We need the friction washer for a microscope stand's coarse-focus brake, which keeps the head from sinking. It sits round a fixed bush, 20 mm across with two flats 18 mm apart, and must slide on it but not turn.

One face rubs on the flat brass rim of a rotating gear carrier, 36 mm inside and 49 mm outside. Take that rim as the datum. A wave spring, 37 mm inside and 46 mm outside, presses on the other face, 1.5 mm from the rim. The bush's flats run from 0.1 to 1.7 mm from the rim.

The spring gives 38 N, or 62 N when the brake is tightened. This face should hold about 0.2 N m at 38 N and let go smoothly, without grease, from 5 to 40 °C. The knob around it is at least 52 mm inside. Quantity: 3,000 a year.

The washer has to hold steadily and release without a jerk, and it has to run dry. Acetal on brass suits that, because its friction changes little between rest and sliding. With a friction of 0.25 at a mean radius of about 20.7 mm, 38 N gives 38 x 0.25 x 20.7 = 197 N mm.

It is a flat shape in one thickness, so it is laser cut from 1.5 mm sheet and needs no mould at 3,000 a year.

The outside is 47 mm, which supports the whole 46 mm spring. The face meets the rim from 36 to 47 mm, or 717 mm², so even 62 N presses with less than 0.1 MPa and wear should be slow.

The hole is 20.5 mm round with two flats 18.3 mm apart. The flats stop it turning on the bush, and 0.15 mm of clearance at each lets the spring push it along freely.

CAD program (OpenSCAD, mm):

```openscad
// Brake washer.

$fn = 96;

collar_d = 46;
collar_thread = 20;
brake_t = 1.5;
brake_flats = 18;
eps = 0.01;

difference() {
    cylinder(d = collar_d + 1, h = brake_t);
    translate([0, 0, -eps])
        linear_extrude(brake_t + 2 * eps)
            intersection() {
                circle(collar_thread / 2 + 0.25);
                square([brake_flats + 0.3, collar_d], center = true);
            }
}
```
